A sextant's telescope looks through a fixed glass, silvered on its lower part and clear above, and this piece holds that glass upright on the frame. The glass is 36.3 mm wide, 33.8 mm high and 3.6 mm thick. Its foot stands 8 mm above the mounting face and its silvering ends 26 mm above it; light must pass freely through at least 12 mm of the clear part. Two M3 countersunk screws come up through the face, 11 mm either side of centre and 1 mm in front of the glass's back, and reach 6 mm in. The user must be able to tilt the glass about both axes with M2.5 screws, against spring clips that each press with up to 10 N and are held by M2 screws. Stray reflections are unwelcome. Two hundred a year, for use in spray.

Three points define a plane, so the glass rests on one fixed pad, low on one side, and on the tips of two M2.5 screws, one low on the other side and one at top centre. Each turns the glass about its own axis. Tapped M2 holes on the top and low on both sides put a clip opposite each point, so the clips don't bend the glass.

The frame is milled from C360 brass bar and blackened. It is 42.5 x 45 x 8.7 mm. The recess is 36.5 x 34 mm, which leaves the glass 0.2 mm each way, and the 8 mm sill below takes the M3 threads.

Behind the clear part a window 12.2 mm high is cut right through. Behind the silvering a pocket leaves a wall of 1.3 mm, to save mass, while the metal round the adjusting screws keeps 4.5 mm for their threads. The thinnest place is the 1 mm between the upper screw and the window.

The part in FreeCAD (millimetres):

```python
"""Horizon frame."""

import FreeCAD as App
import Part
from FreeCAD import Vector

GLASS_T = 3.6
PAD_H = 0.6
SEAT_R = 1.1
RIM = 3
HORIZON_W, HORIZON_H, HORIZON_T, HORIZON_SILL, SILVER_H = 42.5, 45, 8.7, 8, 18
HORIZON_SCREWS = [(-11, -1), (11, -1)]  # countersunk, so that they locate the frame
BACK_WALL, POCKET_R = 1.3, 4.2  # pocket behind the glass
ADJUST_IN = 4.5
CLIP_SCREW = 3
PAD_IN, PAD_UP = 7, 2  # from the side of the frame and the foot of the glass


def rounded_block(x0, x1, z0, z1, y, depth, radius):
    """A block that reaches back from y, with its corners rounded as seen from the front."""
    block = Part.makeBox(x1 - x0, depth, z1 - z0, Vector(x0, y, z0))
    corners = [e for e in block.Edges if abs(e.Curve.Direction.y) > 0.9]
    return block.makeFillet(radius, corners)


HORIZON_POCKET = (-18, 11, 10, 24)
HORIZON_ADJUSTERS = [(0, HORIZON_H - ADJUST_IN), (HORIZON_W / 2 - PAD_IN, HORIZON_SILL + PAD_UP)]

front, back = -GLASS_T, HORIZON_T - GLASS_T
inner = HORIZON_W / 2 - RIM
clip_y = front + CLIP_SCREW

window = rounded_block(
    -inner, inner, HORIZON_SILL + SILVER_H, HORIZON_H - ADJUST_IN - 2.3, front, HORIZON_T, SEAT_R
)
# the recess for the glass, and the pad left in it
seat = rounded_block(-inner, inner, HORIZON_SILL, HORIZON_H - RIM, front, GLASS_T + PAD_H, SEAT_R)
pad = Part.makeBox(
    3, PAD_H, 2 * PAD_UP, Vector(-(HORIZON_W / 2 - PAD_IN) - 3 / 2, 0, HORIZON_SILL)
)
pocket = rounded_block(*HORIZON_POCKET, PAD_H + BACK_WALL, back, POCKET_R)

frame = Part.makeBox(HORIZON_W, HORIZON_T, HORIZON_H, Vector(-HORIZON_W / 2, front, 0))
frame = frame.cut(window).cut(seat).fuse(pad).cut(pocket)

# the clips' screws, on top of the frame and low on its sides
frame = frame.cut(
    Part.makeCylinder(2 / 2, RIM + 1, Vector(0, clip_y, HORIZON_H), Vector(0, 0, -1))
)
for side in (1, -1):
    frame = frame.cut(
        Part.makeCylinder(
            2 / 2,
            RIM + 1,
            Vector(side * HORIZON_W / 2, clip_y, HORIZON_SILL + PAD_UP),
            Vector(-side, 0, 0),
        )
    )

for x, z in HORIZON_ADJUSTERS:
    frame = frame.cut(Part.makeCylinder(2.5 / 2, back, Vector(x, 0, z), Vector(0, 1, 0)))
for x, y in HORIZON_SCREWS:
    frame = frame.cut(Part.makeCylinder(3 / 2, HORIZON_SILL, Vector(x, y, 0)))

result = frame.removeSplitter()
Part.show(result)
```
